Design the hot body that turns shots of water into steam for a food cavity below it. Each shot is 14 g, at most every 30 s, and may cool the body by 12 K. It works at 190 °C.

Datum: centre of its flat seat on the cavity's 1 mm steel roof; z up. The roof is open to radius 131, with M4 nuts at radius 143.5, at 30°, 150° and 270°. A deck with a 278 mm opening surrounds the body at z = 40; the ceiling is at z = 70.

The 1,770 W tubular heater is 8.5 mm thick, bent to radius 80, its ends leaving at 50°. Two 1/8 NPT water pipes arrive from +x at z = 24. Two 4 mm sensors, 40 and 56 mm long, must read its temperature; one M4 screw holds their retainer, another the body's earth wire. A pierced steel diffuser, 192 mm across with a 60 mm centre hole, stands where the water boils, on three feet 16 mm high that reach radius 102. A flat 270 mm cover closes the top, pulled down by a central 1/4-20 stud seated 7 mm below the rim. Hard water; cooks descale it. 1,500 a year.

A 14 g shot takes 36 kJ. At about 4.4 kg with its heater, an aluminium body cools by 36 / (4.4 × 0.9) = 9 K. A356 is gravity die cast round the heater, so heat passes straight into the metal.

Water enters a dish 223 mm across, with its floor at z = 16, and spreads about 0.4 mm deep. Steam rises to a ledge at z = 40 and falls through 18 ports of 10 mm at radius 121. Eight 8 mm ports in the central boss feed the middle of the cavity. The inlets run midway between ring ports.

Walls have 3° draft. Ring and boss are cast to one plane, so one saw cut removes the risers; then rim, ledge and boss are milled in one set-up. The rim ends at z = 47, the stud's seat at 40.

A lug at the edge holds both sensor wells, 4.2 mm wide. Screw holes are 5 mm, because the body grows about 0.5 mm at that radius.

CAD program (FreeCAD, mm):

```python
"""Generator."""

from math import atan2, cos, degrees, radians, sin, sqrt, tan
import FreeCAD as App
import Part
from FreeCAD import Vector

GEN_R, SLAB, LEDGE, GEN_H, DRAFT, STOCK = 150, 16, 40, 47, 3, 2
RING_R, RIM_R, DISH_R, BOSS_R, POCKET_R, POCKET_H = 137, 129, 111.5, 29, 24, 13
PORT_R, PORT_D, PORTS, BOSS_PORT_R, BOSS_PORT_D, BOSS_PORTS = 121, 10, 18, 19, 8, 8
GEN_SCREW_R, GEN_SCREW_ANGLE, GEN_HOLE = 143.5, 30, 5  # the holes leave room for the casting to grow when hot
HEATER_D, HEATER_R, HEATER_BEND, HEATER_LEG, HEATER_END, HEATER_ANGLE = 8.5, 80, 15, 21, 168, 50
LUG_ANGLE, LUG_HALF, SENSOR_R, SENSOR_GAP, RETAINER_Y, RETAINER_TAP = -50, 38, 158, 7, 26, 9
WELL_D = 4.2
BULB_L = 56
PROBE_L = 40
WELLS = [(-SENSOR_GAP, BULB_L), (SENSOR_GAP, PROBE_L)]  # high limit, thermocouple
INLET_Y, INLET_Z, PAD_X, INLET_TAP = PORT_R * sin(radians(360 / PORTS)), 24, 139, 9
NPT = 10
NPT_DRILL = 8.73
UNC = 6.35
UNC_DRILL = 5.1
STUD_TAP = 14
DIFFUSER_R = 96
X, Z = Vector(1, 0, 0), Vector(0, 0, 1)


def rod(at, way, d, length):
    return Part.makeCylinder(d / 2, length, Vector(*at), way)


def turned(profile):
    """A solid of revolution about Z, from its (radius, height) points."""
    points = [Vector(r, 0, z) for r, z in [*profile, profile[0]]]
    return Part.Face(Part.makePolygon(points)).revolve(Vector(0, 0, 0), Z, 360)


def drilled(d, depth):
    """A blind hole with the drill's point, from z = 0 up."""
    return turned([(0, 0), (d / 2, 0), (d / 2, depth), (0, depth + d / 2 / tan(radians(59)))])


def drafted(length, width, radius, height):
    """A block with rounded corners, centred on Z, that narrows from z = 0 up."""
    x, y = length / 2 - radius, width / 2 - radius
    corners = [(x, y, 0), (-x, y, 90), (-x, -y, 180), (x, -y, 270)]
    wires = []
    for z in (0, height):
        r = radius - z * tan(radians(DRAFT))
        arcs = [Part.makeCircle(r, Vector(cx, cy, z), Z, a, a + 90) for cx, cy, a in corners]
        edges = []
        for arc, following in zip(arcs, arcs[1:] + arcs[:1]):
            edges += [arc, Part.makeLine(arc.Vertexes[-1].Point, following.Vertexes[0].Point)]
        wires.append(Part.Wire(edges))
    return Part.makeLoft(wires, True, True)


def ring(r, count, start=0):
    return [(r * cos(radians(start + k * 360 / count)), r * sin(radians(start + k * 360 / count))) for k in range(count)]


GEN_SCREWS = ring(GEN_SCREW_R, 3, GEN_SCREW_ANGLE)
RING_PORTS, CENTRE_PORTS = ring(PORT_R, PORTS, 180 / PORTS), ring(BOSS_PORT_R, BOSS_PORTS)
LUG_AT = App.Placement(Vector(0, 0, 0), App.Rotation(Z, LUG_ANGLE)) * App.Placement(
    Vector(SENSOR_R, 0, SLAB), App.Rotation()
)
RETAINER_AT = tuple(LUG_AT.multVec(Vector(0, RETAINER_Y, 0)))[:2]
GEN_TAPS = [RETAINER_AT, *ring(GEN_SCREW_R, 1, HEATER_ANGLE)]  # M4, for the sensor retainer and the earth wire


def bend(x, y, radius, start, end):
    """A piece of the heater, bent about (x, y) from one angle to the other."""
    piece = Part.makeTorus(radius, HEATER_D / 2, Vector(0, 0, 0), Z, 0, 360, end - start)
    return piece.rotated(Vector(0, 0, 0), Z, start).translated(Vector(x, y, 0))


def make_heater():
    """Sheathed element, bent to a ring by its supplier and cast in."""
    y = HEATER_LEG + HEATER_BEND
    x = sqrt((HEATER_R + HEATER_BEND) ** 2 - y**2)
    angle = degrees(atan2(y, x))
    return bend(0, 0, HEATER_R, angle, 360 - angle).multiFuse([
        bend(x, y, HEATER_BEND, 180 + angle, 270),
        bend(x, -y, HEATER_BEND, 90, 180 - angle),
        rod((x, HEATER_LEG, 0), X, HEATER_D, HEATER_END - x),
        rod((x, -HEATER_LEG, 0), X, HEATER_D, HEATER_END - x),
    ])


def make_casting():
    """The generator as cast: ring and boss end in one plane, where their risers are sawn off."""
    k, top = tan(radians(DRAFT)), GEN_H + STOCK
    profile = [
        (0, POCKET_H), (POCKET_R, POCKET_H), (POCKET_R + POCKET_H * k, 0),
        (GEN_R - SLAB / 2 * k, 0), (GEN_R, SLAB / 2), (GEN_R - SLAB / 2 * k, SLAB),
        (RING_R, SLAB), (RING_R - (top - SLAB) * k, top),
        (DISH_R + (top - SLAB) * k, top), (DISH_R, SLAB),
        (BOSS_R, SLAB), (BOSS_R - (top - SLAB) * k, top), (0, top),
    ]
    dish = turned(profile)
    corners = [
        e for e in dish.Edges
        if e.isClosed() and e.Vertexes[0].X < GEN_R - 5 and POCKET_H - 1 < e.Vertexes[0].Z < LEDGE + 1
    ]
    dish = dish.makeFillet(2, corners)

    # seat of the sensors
    lug = drafted(44, 2 * LUG_HALF, 6, SLAB / 2)
    for half in (lug, lug.mirror(Vector(0, 0, 0), Z)):
        half = half.translated(Vector(SENSOR_R - 6, 0, SLAB / 2))
        dish = dish.fuse(half.rotated(Vector(0, 0, 0), Z, LUG_ANGLE))

    # pads of the water inlets
    pad = drafted(20, 20, 3, 2 * (INLET_Z - SLAB) + 2)
    for y in (INLET_Y, -INLET_Y):
        dish = dish.fuse(pad.translated(Vector(PAD_X - 10, y, SLAB)))

    heater = make_heater().rotated(Vector(0, 0, 0), Z, HEATER_ANGLE).translated(Vector(0, 0, SLAB / 2))
    return dish.removeSplitter().cut(heater)


dish = make_casting()
dish = dish.cut(rod((0, 0, GEN_H), Z, 2 * RING_R, STOCK))  # rim, ledge and boss are milled in one set-up
dish = dish.cut(rod((0, 0, LEDGE), Z, 2 * RIM_R, GEN_H))
for places, d in ((RING_PORTS, PORT_D), (CENTRE_PORTS, BOSS_PORT_D), (GEN_SCREWS, GEN_HOLE)):
    dish = dish.cut([rod((*at, 0), Z, d, LEDGE + 1) for at in places])
for at in GEN_TAPS:
    dish = dish.cut(rod((*at, SLAB), -Z, 4, RETAINER_TAP))
    dish = dish.cut(rod((*at, SLAB), -Z, 3.3, RETAINER_TAP + 2))
for x, length in WELLS:
    well = drilled(WELL_D, length)
    well.Placement = LUG_AT * App.Placement(Vector(x, LUG_HALF, -SLAB / 2), App.Rotation(X, 90))
    dish = dish.cut(well)
dish = dish.cut(rod((0, 0, LEDGE), -Z, UNC, STUD_TAP))
dish = dish.cut(rod((0, 0, LEDGE), -Z, UNC_DRILL, STUD_TAP + 5))
for y in (-INLET_Y, INLET_Y):
    dish = dish.cut(rod((PAD_X, y, INLET_Z), -X, NPT, INLET_TAP))
    dish = dish.cut(rod((PAD_X, y, INLET_Z), -X, NPT_DRILL, PAD_X - DIFFUSER_R))

result = dish.removeSplitter()
Part.show(result)
```
